Design the bracket that carries the right track's drive, 200 a year. Datum: the half shaft's axis; the bracket's inboard face is 80 mm from the vehicle's centreline.

A flange bearing bolts to that face, with two 16 mm sleeves 99 mm apart, level with the shaft. A 4.7 kg gearmotor bolts there too. Its output is 128 mm ahead of the shaft and 26 mm above, with a 42 mm boss and three M8 on a 72 mm circle, one of them behind the output and 6° below level. It needs 3 mm of adjustment each way to tension the chain. The chain runs 24 mm outboard of that face and pulls with up to 1.4 kN; a guard stands on three M4 pillars outboard: 90 mm ahead of the shaft and 2 mm below it, 82 ahead and 37 above, and 87 behind and 18 below.

Two frame seats carry the bracket: 270 mm ahead and 6 mm above the shaft, and 115 mm behind and 16 mm below. Each has M6 threads 46 and 64 mm from the centreline and a 4 mm pin at 55. A motor cable with a 16 mm plug crosses about 238 mm ahead and 43 mm above.

One upright 5 mm plate with two feet folded inboard does it all. The laser cuts the openings for bearing and gearmotor in one pass, so the two stay in line.

The chain pulls about 21.5 mm outside the plate's middle and bends it with some 30 N m. Beside the front bearing sleeve, 48 mm of height remains, a modulus of 200 mm³, which gives about 150 MPa. The rear foot, only 28 mm long, is loaded harder. I choose S355, in the cold-forming grade S355MC, since the feet are bent round 5 mm, one thickness.

Boss and bolts sit in slots that allow 3 mm each way along the chain. The pillars' screws are countersunk inboard, so the gearmotor slides over them. A round relief of 6 mm radius frees the end of the rear foot's bend.

Only a 15 mm high neck leads to the front foot. The cable's 24 mm grommet hole therefore sits in an eye on top of the edge, and the neck stays whole. Screw and pin holes are drilled after folding.

CAD program (CadQuery, mm):

```python
"""Right drive plate. x runs rearward and y up from the ground, both from the vehicle's zero: the half shaft's axis is at x = 684.1, y = 174.2. z runs inboard from the outboard face, so the brief's inboard face is z = 5."""

import math
import cadquery as cq

TRACK_PITCH = 90
TRACK_BARS = 24
CARCASS, LUG_H = 8, 27
CROWN_H = 16
SPROCKET_TEETH = 10
IDLER_D = 214
IDLER_X = 29
TREAD_OUT, CROWN_IN = CARCASS / 2 + LUG_H, CARCASS / 2 + CROWN_H
IDLER_PITCH_R = IDLER_D / 2 + CROWN_IN
SPROCKET_PITCH_R = SPROCKET_TEETH * TRACK_PITCH / (2 * math.pi)
SPROCKET_Z = SPROCKET_PITCH_R + TREAD_OUT
TRACK_RISE = SPROCKET_PITCH_R - IDLER_PITCH_R
WHEELBASE = (TRACK_BARS * TRACK_PITCH - math.pi * (IDLER_PITCH_R + SPROCKET_PITCH_R)) / 2
WHEELBASE -= TRACK_RISE ** 2 / WHEELBASE  # the upper run slopes
SPROCKET_X = IDLER_X + WHEELBASE
TRAY_SHELF_Z = 180
REAR_MEMBER_TOP = 158
UNIT_BOLTS = 99
UNIT_HOLE = 16
SHAFT_HOLE_D = 42
PLATE_Y, PLATE_TOP, PLATE_T, PLATE_BEND_R, PLATE_SLIDE = 80, 205, 5, 5, 3
PLATE_NECK_R, PLATE_RELIEF_R, PLATE_TAIL = 30, 6, 18  # under the neck to the front foot; the relief ahead of the rear foot; the cut corner above it
PLATE_GROMMET = ((446, 217), 24, 18)  # place, hole, bore; the motor cable crosses the plate in it, and its plug passes the bore
EYE_R, EYE_ROOT_R = 17, 12  # the grommet's eye stands on the plate's top edge and leaves the neck whole
FOOT_X, FOOT_L, FOOT_HOLE_X, FOOT_HOLE_Y, FOOT_HOLE_D = ((402, 426), (785, 813)), 42, (414, 799), (46, 64), 7.4
FOOT_PIN_Y, FOOT_PIN = sum(FOOT_HOLE_Y) / 2, (2.4, 4, 10)  # bore, diameter, length
CHAIN_ANGLE = -168.5
CHAIN_CENTRES = 130.5  # closes the loop of 46 links
GUARD_POSTS = [(88, 20), (88, -20), (-89, 0)]
M4_SUNK_HOLE = (4.5, 9.4)
MOTOR_ANGLE = -54
CASE_BOSS = (42, 9)
MOUNT_PCD, MOUNT_ANGLES = 72, (60, 180, 300)


def polar(radius, degrees):
    return cq.Vector(radius * math.cos(math.radians(degrees)), radius * math.sin(math.radians(degrees)), 0)


def flange(a, b, y, t, r, height):
    """A flange folded up from the edge of a sheet that runs from x = a to b at y and lies above it on z = 0 to t."""
    return (
        cq.Workplane("YZ", origin=(a, y, 0))
        .moveTo(t, 0)
        .lineTo(0, 0)
        .tangentArcPoint((-r - t, r + t), relative=False)
        .lineTo(-r - t, height)
        .lineTo(-r, height)
        .lineTo(-r, r + t)
        .tangentArcPoint((0, t), relative=False)
        .lineTo(t, t)
        .close()
        .extrude(b - a)
    )


PLATE_FOOT_Z = [top + PLATE_T + PLATE_BEND_R for top in (TRAY_SHELF_Z, REAR_MEMBER_TOP)]
PLATE_BELLY = [(480, PLATE_FOOT_Z[0]), (517, 168), (526, 154), (600, 146)]
PLATE_CREST = [(640, PLATE_TOP), (600, 220), (556, 250), (528, 250), (517, PLATE_TOP)]


def foot_holes(places):
    """x and z of the holes in a drive plate's feet."""
    return [(x, PLATE_Y + PLATE_T - y) for x in FOOT_HOLE_X for y in places]


way = -1  # the angles are counted for the left side; on the right they turn the other way
(x0, x1), (x2, x3), (front_z, rear_z) = *FOOT_X, PLATE_FOOT_Z
output = cq.Vector(SPROCKET_X, SPROCKET_Z, 0) + polar(CHAIN_CENTRES, way * CHAIN_ANGLE)
mounts = [output + polar(MOUNT_PCD / 2, turn + way * MOTOR_ANGLE) for turn in MOUNT_ANGLES]
relief = (x2 - PLATE_RELIEF_R, rear_z)
eye, eye_hole, _ = PLATE_GROMMET


def is_rounded(edge):
    c = edge.Center()
    on_foot_line = min(abs(c.y - front_z), abs(c.y - rear_z)) < 0.1
    on_eye = abs(c.x - eye[0]) < EYE_R + EYE_ROOT_R + 0.1
    return not on_foot_line and not on_eye


plate = (
    cq.Workplane("XY")
    .polyline([
        (x0, front_z), *PLATE_BELLY, (684, 139), (relief[0], 145), relief, (x3, rear_z),
        (x3, PLATE_TOP - PLATE_TAIL), (x3 - PLATE_TAIL, PLATE_TOP), *PLATE_CREST,
        (eye[0] + EYE_R + EYE_ROOT_R, PLATE_TOP),
    ])
    .tangentArcPoint((eye[0] + EYE_R, eye[1]), relative=False)
    .threePointArc((eye[0], eye[1] + EYE_R), (eye[0] - EYE_R, eye[1]))
    .tangentArcPoint((eye[0] - EYE_R - EYE_ROOT_R, PLATE_TOP), relative=False)
    .lineTo(x0, PLATE_TOP)
    .close()
    .extrude(PLATE_T)
)
plate = plate.edges("|Z").filter(is_rounded).fillet(8)
plate = plate.edges(cq.selectors.NearestToPointSelector((*PLATE_BELLY[0], PLATE_T / 2))).fillet(PLATE_NECK_R)

plate = (
    plate
    .pushPoints([eye]).circle(eye_hole / 2)
    .pushPoints([relief]).circle(PLATE_RELIEF_R)
    .cutBlind(PLATE_T)
)

# Shaft and bolt holes of a UCFL205.
plate = (
    plate
    .pushPoints([(SPROCKET_X, SPROCKET_Z)]).circle(SHAFT_HOLE_D / 2)
    .pushPoints([(SPROCKET_X + dx, SPROCKET_Z) for dx in (-UNIT_BOLTS / 2, UNIT_BOLTS / 2)]).circle(UNIT_HOLE / 2)
    .cutBlind(PLATE_T)
)

# the gearmotor slides in these slots to tension the chain
plate = (
    plate
    .pushPoints([output]).slot2D(2 * PLATE_SLIDE + CASE_BOSS[0] + 0.5, CASE_BOSS[0] + 0.5, way * CHAIN_ANGLE)
    .pushPoints(mounts).slot2D(2 * PLATE_SLIDE + 9, 9, way * CHAIN_ANGLE)
    .cutBlind(PLATE_T)
)

# sunk, so that the gearmotor slides over them
plate = (
    plate
    .transformed(offset=(SPROCKET_X, SPROCKET_Z, PLATE_T), rotate=(0, 0, way * CHAIN_ANGLE))
    .pushPoints(GUARD_POSTS)
    .cskHole(M4_SUNK_HOLE[0], M4_SUNK_HOLE[1], 90)
)

for (start, end), z in zip(FOOT_X, PLATE_FOOT_Z):
    plate = plate.union(flange(start, end, z, PLATE_T, PLATE_BEND_R, FOOT_L + PLATE_T))

plate = plate.cut(
    cq.Workplane("XZ")
    .pushPoints(foot_holes(FOOT_HOLE_Y)).circle(FOOT_HOLE_D / 2)
    .pushPoints(foot_holes([FOOT_PIN_Y])).circle(FOOT_PIN[1] / 2)
    .extrude(-PLATE_TOP)
)

result = plate
```
